Behind a robot's aluminium forearm, three servo motors drive three wheels on one centre line. You design the housing that carries the motors and encloses the gears in grease. Datum: the forearm's rear face and that centre line; positions are (y, z).

Motor axes: (102.5, 0) and (−30.8, ±84.6). Each motor weighs 14 kg and has a 130 mm square flange, a 110 spigot and four M8 on 145. The wheels reach 84 mm behind the face, the largest 120 across; the pinions are 95 across. A 42 mm bearing on the centre line ends 97 mm behind the face. It can creep 0.5 mm further back in the cold, and must not be pushed.

The forearm offers M10 threads at (−85, 0), (56, ±124), (124, ±84), and 8 mm dowels at (90, ±102). Five 8 mm tooling holes, sunk 20 mm wide at the face, go right through its flange at (−82, 139), (−86, 108), (108, −97) and (155, ±51); the housing must shut them, or grease runs out. Each mesh pushes up to 1 kN. Coolant outside, 0 to 45 °C. 300 a year.

The housing is aluminium like the forearm, so the two grow alike. Sand-cast A356 gives the closed box in one piece, with 10 mm side walls, a 14 mm end wall and 1.2° of draft.

It is 102 mm deep. The bearing's seat goes to 97.8 mm, which leaves 0.8 mm behind the ring for its creep. A shallow relief, 34 mm across, keeps the floor off the inner ring.

All three motors sit on one milled end face, with 3.3 mm between the nearest flanges. Five long M10 screws pass through 24 mm columns, so they clamp solid metal and don't squeeze the box.

The two dowels stand 204 mm apart. The first fits a reamed hole. The second fits a slot that points at the first, so an error in their distance can't jam them, yet the case can't turn. Two M10 × 1 ports, at the side and on top, fill and vent the grease. Inside the rim, five 28 mm pads shut the forearm's tooling holes.

CAD program (build123d, mm):

```python
"""Gear case. The forearm's rear face is at x = 95, and the case lies behind it, toward +x; the wheels' centre line is at y = 0, z = 250."""

import math
from collections import namedtuple
from functools import cache
from build123d import *

ELBOW_RISE = 250
FOREARM = 1275
PX, NX, PY, NY, PZ, NZ = (1, 0, 0), (-1, 0, 0), (0, 1, 0), (0, -1, 0), (0, 0, 1), (0, 0, -1)
PITCH = {3: 0.5, 4: 0.7, 5: 0.8, 6: 1, 8: 1.25, 10: 1.5, 12: 1.75, 16: 2, 20: 2.5}
CLEAR = {3: 3.4, 4: 4.5, 5: 5.5, 6: 6.6, 8: 9, 10: 11, 12: 13.5, 16: 17.5}
Key = namedtuple("Key", "width height sunk proud")  # DIN 6885: depth in the shaft, depth in the hub
KEY_8 = Key(8, 7, 4, 3.3)
KEY_10 = Key(10, 8, 5, 3.3)
LEAD_IN = 1
SNUG = 0.02
FLOAT = 0.8
SLOT_PLAY = 2  # the slot for the second of two dowels is so much longer than it is wide
TOOLING_D, TOOLING_SINK = 8, (18, 6)
Holes = namedtuple("Holes", "at way d depth kind sink pitch", defaults=("plain", None, None))  # kind: plain, blind, countersunk, tap or ream; sink: (diameter, depth)
Seat = namedtuple("Seat", "plane steps")  # a stepped bore under the plane: (diameter, depth) from the mouth inward


def facing(origin, way, x=None):
    """The plane at origin that looks along way."""
    way = Vector(way)
    return Plane(origin, x or (PY if abs(way.X) > 0.999 else Vector(PX) - way * way.X), way)


def level(z, x=0, y=0):
    return facing((x, y, z), PZ)


def side(y, x=0, z=0):
    """Drawn in x and z; it looks to the near side."""
    return facing((x, y, z), NY)


def station(x, y=0, z=0):
    """Drawn in y and z; it looks to the rear."""
    return facing((x, y, z), PX)


def flipped(plane):
    return Plane(plane.origin, plane.x_dir, -plane.z_dir)


def polar(radius, angle):
    return radius * math.cos(math.radians(angle)), radius * math.sin(math.radians(angle))


def evenly(count, first=0):
    return tuple(first + 360 * k / count for k in range(count))


def grouped(groups, first, each, step):
    return tuple(middle + step * (k - (each - 1) / 2) for middle in evenly(groups, first) for k in range(each))


def ring(pcd, angles):
    return [polar(pcd / 2, a) for a in angles]


def both(half):
    """An outline from its half on the +y side."""
    return [*half, *((x, -y) for x, y in reversed(half))]


def box(x0, x1, y0, y1):
    return [(x0, y0), (x1, y0), (x1, y1), (x0, y1)]


def holes(plane, points, *sizes, **more):
    return Holes([plane.from_local_coords(p) for p in points], plane.z_dir, *sizes, **more)


def some(h, which):
    return h._replace(at=[p for k, p in enumerate(h.at) if k in which])


def sinks(h, far_end=0, d=TOOLING_SINK[0]):
    """Room below a milled face for the heads of the screws that hold the casting, at these holes' mouths or at their far ends"""
    return Holes([p - h.way * far_end for p in h.at], -h.way if far_end else h.way, d, TOOLING_SINK[1], "blind")


def grease_port(plane, depth, points=((0, 0),)):
    """Each gear room has two or more: one is filled while another vents"""
    return holes(plane, points, 10, depth, "tap", pitch=1)


def zero_mark(at, way):
    """The marks on two neighbouring links line up at their axis's zero, and so tell the motor's turn when it is mastered"""
    return holes(facing(at, way), [(0, 0)], 3, 2, "blind")


def earth_hole(plane):
    """For a bonding wire's own screw"""
    return holes(plane, [(0, 0)], 6, 14, "tap")


Reducer = namedtuple("Reducer", "lip_d lip_t out_pcd out_angles out_m flange_d flange_from flange_to case_pcd case_angles case_m grip pilot_d length bore pin_at ratio")
RED3 = Reducer(288, 32, 228, evenly(18), 16, 372, 71, 93, 324, evenly(18), 12, "plain", 300, 130, 52, (75, 0), 245)
RED4 = Reducer(188, 20, 166, grouped(4, 25, 5, 13), 10, 228, 21, 41, 209, evenly(16, 11.25), 8, "sunk", 192, 80, 64, polar(70, 70), 121)
PIN_D = 8
CASE3 = facing((0, -275, 0), PY)
CASE4 = station(246 - FOREARM, 0, ELBOW_RISE)
Motor = namedtuple("Motor", "square flange length spigot pcd m shaft_d shaft_l cap_d cap_l end_m key rotor_d socket_d")
LARGE = Motor(174, 20, 315, 114.3, 200, 12, 35, 79, 126, 40, 8, KEY_10, 104, 40)
MEDIUM = LARGE._replace(length=268, rotor_d=87)
SMALL = Motor(130, 14, 190, 110, 145, 8, 24, 58, 96, 30, 6, KEY_8, 65, 23)
CORNERS = evenly(4, 45)


def motor_holes(motor, mount, depth):
    return holes(flipped(mount), ring(motor.pcd, CORNERS), motor.m, depth, "tap")


def case_threads(red, case, depth):
    return holes(case.offset(red.flange_to), ring(red.case_pcd, red.case_angles), red.case_m, depth, "tap")._replace(way=-case.z_dir)


Spur = namedtuple("Spur", "module teeth start end")
ROLL_WHEEL, TILT_WHEEL, TWIST_WHEEL = Spur(2.5, 46, 18, 34), Spur(2.5, 36, 36, 52), Spur(2.5, 36, 68, 84)  # from the forearm's rear face
GEAR_CASE_DEPTH = 102
ROLL_PINION, TILT_PINION, TWIST_PINION = (Spur(2.5, 36, GEAR_CASE_DEPTH - w.end, GEAR_CASE_DEPTH - w.start) for w in (ROLL_WHEEL, TILT_WHEEL, TWIST_WHEEL))
BEARINGS = {6004: (20, 42, 12), 6007: (35, 62, 14), 6704: (20, 27, 4), 6814: (70, 90, 10), 6820: (100, 125, 13), 6911: (55, 80, 13)}
B6004, B6007, B6704, B6814, B6820, B6911 = BEARINGS.values()


def centres(a, b):
    return a.module * (a.teeth + b.teeth) / 2


CLAMP_PITCH = 82
CLAMP_SCREWS = [(-CLAMP_PITCH / 2, 0), (CLAMP_PITCH / 2, 0)]
NOSE_X, REAR_X = -1045, 95
ROLL_HEAD_X = NOSE_X + 23
ELBOW_HUB_R = 192
ELBOW_FACE = -182
HUB_PAD = box(-178, -114, -36, 36)  # the forearm stands on it while its nose is milled
ELBOW_MOUNT = facing((0, -78, 0), NY)
GEAR_CASE_OUTLINE, REAR_FLANGE_T = both([(-100, 155), (42, 155), (172, 72)]), 25
REAR = station(REAR_X, 0, ELBOW_RISE)
WRIST_MOTORS = [(centres(w, p), a) for w, p, a in ((ROLL_WHEEL, ROLL_PINION, 0), (TILT_WHEEL, TILT_PINION, 110), (TWIST_WHEEL, TWIST_PINION, -110))]
WRIST_MOUNTS = [facing((REAR_X + GEAR_CASE_DEPTH, polar(*m)[0], ELBOW_RISE + polar(*m)[1]), NX, x) for m, x in zip(WRIST_MOTORS, (PY, PY, PY))]
GEAR_CASE_SCREWS, GEAR_CASE_PINS = [(-85, 0), *both([(56, 124), (124, 84)])], both([(90, 102)])
POSTS = [(-960, 414), (-562, 414), (-203, 428)]
SADDLE_BOSS = side(-133, -750, 207)
ELBOW_BRACKET_ANGLE = 122
ELBOW_BRACKET_AT = facing((0, ELBOW_FACE + 2, 0), NY, Vector(*polar(-1, ELBOW_BRACKET_ANGLE)).rotate(Axis.X, 90))
ELBOW_POST_R = 250
ELBOW_BRACKET_SCREWS = [(-ELBOW_POST_R, -10), (-ELBOW_POST_R, 10)]
HARNESS_BRACKET_AT, HARNESS_BRACKET_SCREWS = facing((0, ELBOW_FACE + 2, 0), NY, NX), [(214, -152), (186, -178)]
MOTOR_CLAMP, CLIP_AT, OUTLET_AT = (facing(Vector(x, *polar(r, a)) + (0, 0, ELBOW_RISE), (0, *polar(1, a))) for x, r, a in ((-10, 131, 35), (-300, 136, 60), (-270, 172, 0)))
OUTLET_SCREWS = [(-24, 0), (-56, 0)]
FORE_HOLES = dict(
    elbow=case_threads(RED3, CASE3, 27),
    elbow_motor=motor_holes(MEDIUM, ELBOW_MOUNT, 23),
    nose=case_threads(RED4, CASE4, 21),
    gear_case=holes(REAR, GEAR_CASE_SCREWS, 10, 29, "tap"),
    pins=holes(REAR, GEAR_CASE_PINS, PIN_D, 10, "ream"),
    saddle=holes(level(POSTS[0][1]), [(x, y) for x, z in POSTS[:2] for y in (-40, 40)], 8, 16, "tap"),
    equipment=holes(level(POSTS[2][1]), both([(POSTS[2][0], 28)]), 12, 20, "tap"),
    saddle_side=holes(SADDLE_BOSS, [(0, 0)], 8, 16, "tap"),
    cap_bracket=holes(ELBOW_BRACKET_AT, ELBOW_BRACKET_SCREWS, 10, 28, "tap"),
    harness_bracket=holes(HARNESS_BRACKET_AT, HARNESS_BRACKET_SCREWS, 8, 16, "tap"),
    clip=holes(CLIP_AT, [(0, 0)], 8, 16, "tap"),
    outlet=holes(OUTLET_AT, OUTLET_SCREWS, 8, 16, "tap"),
    clamp=holes(MOTOR_CLAMP, CLAMP_SCREWS, 6, 12, "tap"),
    read_head=holes(level(ELBOW_RISE + 142, ROLL_HEAD_X), [(0, 0)], 8, 24, "tap", pitch=1),
    nose_grease=grease_port(facing((-955, 0, ELBOW_RISE - 136), NZ), 42),
    nose_vent=grease_port(facing((-955, 134, ELBOW_RISE), PY), 38),
    elbow_zero=zero_mark((ELBOW_HUB_R + 4, HUB_PAD[0][0] + 10, 0), PX),
    roll_zero=zero_mark((NOSE_X + 16, 0, ELBOW_RISE - 141), NZ),
    elbow_grease=grease_port(flipped(ELBOW_MOUNT), 65, [(100, 0), (-100, 0)]),
    earth=earth_hole(facing((REAR_X - REAR_FLANGE_T / 2, GEAR_CASE_OUTLINE[2][0], ELBOW_RISE - 24), PY)),
    elbow_tooling=holes(side(ELBOW_FACE), ring(354, (256, 286, 316, 346)), TOOLING_D, 90),
    rear_tooling=holes(REAR, [(-82, 139), (-86, 108), (108, -97), *both([(155, 51)])], TOOLING_D, REAR_FLANGE_T + 2),
)
FORE_HOLES |= {f"{name}_sinks": sinks(FORE_HOLES[name], d=22 if "elbow" in name else 20) for name in ("elbow_tooling", "rear_tooling")}


def outline(plane, points, radius=0):
    with BuildSketch(plane) as sketch:
        area = sum(a[0] * b[1] - a[1] * b[0] for a, b in zip(points, [*points[1:], points[0]]))
        Polygon(*(points if area > 0 else points[::-1]), align=None)
        if radius:
            fillet(sketch.vertices(), radius)
    return sketch.sketch


def inset(points, wall):
    """The outline with each side moved in by wall."""
    area = sum(a[0] * b[1] - a[1] * b[0] for a, b in zip(points, [*points[1:], points[0]]))
    corners, moved = [Vector(p) for p in points], []
    for k, p in enumerate(corners):
        a, b = ((q - r).normalized().rotate(Axis.Z, math.copysign(90, area)) for q, r in ((p, corners[k - 1]), (corners[(k + 1) % len(corners)], p)))
        moved.append(tuple(p + (a + b) * wall / (1 + a.dot(b)))[:2])
    return moved


def prism(plane, points, height, radius=0, draft=0, mode=Mode.ADD):
    """An outline raised from its plane; with draft it narrows on the way."""
    if draft:
        return loft([outline(plane, points, radius), outline(plane.offset(height), inset(points, abs(height) * math.tan(math.radians(draft))), radius)], ruled=True, mode=mode)
    return extrude(outline(plane, points, radius), height, dir=plane.z_dir, mode=mode)


def turned(profile, plane=Plane.XY, mode=Mode.ADD):
    """A profile of (radius, height) revolved about the plane's normal."""
    return revolve(outline(Plane(plane.origin, plane.x_dir, -plane.y_dir), profile), Axis(plane.origin, plane.z_dir), mode=mode)


def revolved(profile):
    with BuildPart() as part:
        turned(profile)
    return part.solid()


def tube(d, start, end, bore=0, plane=Plane.XY, mode=Mode.ADD):
    return turned(box(bore / 2, d / 2, start, end), plane, mode)


def seat_section(seat):
    section, top = [(0, 0)], 0
    for d, depth in seat.steps:
        section += [(d / 2 + LEAD_IN, -top), (d / 2, -top - LEAD_IN), (d / 2, -depth)]
        top = depth
    return [*section, (0, -top)]


def bore(*seats):
    add([seat.plane * revolved(seat_section(seat)) for seat in seats], mode=Mode.SUBTRACT)


def drilled(h):
    """Diameter and depth that the drill cuts for these holes."""
    pitch = h.pitch or PITCH.get(h.d)
    if h.kind == "tap":
        return round(h.d - pitch, 2), h.depth + 3 * pitch
    if h.kind == "ream":
        return h.d - (0.15 if h.d < 13 else 0.25), h.depth + 0.6
    return h.d, h.depth


def drill(*patterns):
    cuts = []
    for h in patterns:
        d, depth = drilled(h)
        section = [(0, 0), *([(h.sink[0] / 2, 0), (h.sink[0] / 2, -h.sink[1]), (h.d / 2, -h.sink[1])] if h.sink else [(h.d / 2, 0)]), (h.d / 2, -h.depth)]
        if h.kind == "countersunk":
            del section[2]
        section += [(d / 2, -h.depth), (d / 2, -depth)] * (depth > h.depth)
        hole = revolved([*section, (0, -depth - 0.3 * d * (h.kind in ("blind", "ream")))])
        cuts += [facing(p, h.way) * hole for p in h.at]
    if cuts:
        add(cuts, mode=Mode.SUBTRACT)


def dowel_slot(pair, grow=0):
    """Of two dowels, the first locates in a reamed hole; the second only clocks, in a slot that points at the first"""
    width = pair.d + SNUG + 2 * grow
    with BuildSketch(facing(pair.at[1], pair.way, pair.at[0] - pair.at[1])) as sketch:
        SlotOverall(width + SLOT_PLAY, width)
    return sketch.sketch


GEAR_CASE_SEATS = [Seat(flipped(m), [(SMALL.spigot, 15)]) for m in WRIST_MOUNTS]
TAIL_SEAT = Seat(flipped(REAR.offset(88)), [(B6004[1], 9 + FLOAT)])  # its floor lies FLOAT behind the bearing, so that the wheels and their shafts can creep back in the cold
TAIL_FLOOR, TAIL_RELIEF = TAIL_SEAT.plane.offset(-TAIL_SEAT.steps[0][1]), (34, 0.5)  # diameter, depth: only the outer ring can touch the floor
GEAR_CASE_DOWELS = holes(REAR, GEAR_CASE_PINS, PIN_D, 11, "ream")._replace(way=Vector(NX))
GEAR_CASE_HOLES = dict(
    screws=holes(REAR.offset(GEAR_CASE_DEPTH), GEAR_CASE_SCREWS, CLEAR[10], GEAR_CASE_DEPTH + 1),
    pins=some(GEAR_CASE_DOWELS, [0]),
    grease=grease_port(facing((REAR_X + 50, GEAR_CASE_OUTLINE[2][0], ELBOW_RISE), PY), 16),
    vent=grease_port(facing((REAR_X + 50, 0, ELBOW_RISE + GEAR_CASE_OUTLINE[0][1] - 1), PZ), 12),
    **{f"motor{k}": motor_holes(SMALL, m, 18) for k, m in enumerate(WRIST_MOUNTS)},
)


@cache
def gear_case_outside():
    """Carries the three wrist motors"""
    with BuildPart() as part:
        prism(REAR, GEAR_CASE_OUTLINE, GEAR_CASE_DEPTH, 16, 1.2)
    return part.part


@cache
def gear_case_room():
    with BuildPart() as part:
        prism(REAR, inset(GEAR_CASE_OUTLINE, 10), 88, 10, 1.2)
        for name, d, height in (("gear_case", 24, 88), ("pins", 26, 18), ("rear_tooling", 28, 10)):
            for p in FORE_HOLES[name].at:
                tube(d, 0, height, plane=facing(p, PX), mode=Mode.SUBTRACT)
    return part.part


with BuildPart() as part:
    add(gear_case_outside())
    add(gear_case_room(), mode=Mode.SUBTRACT)
    bore(*GEAR_CASE_SEATS, TAIL_SEAT)
    tube(TAIL_RELIEF[0], -TAIL_RELIEF[1], 0, plane=TAIL_FLOOR, mode=Mode.SUBTRACT)
    drill(*GEAR_CASE_HOLES.values())
    extrude(dowel_slot(GEAR_CASE_DOWELS), -GEAR_CASE_DOWELS.depth, mode=Mode.SUBTRACT)

result = part.part
```
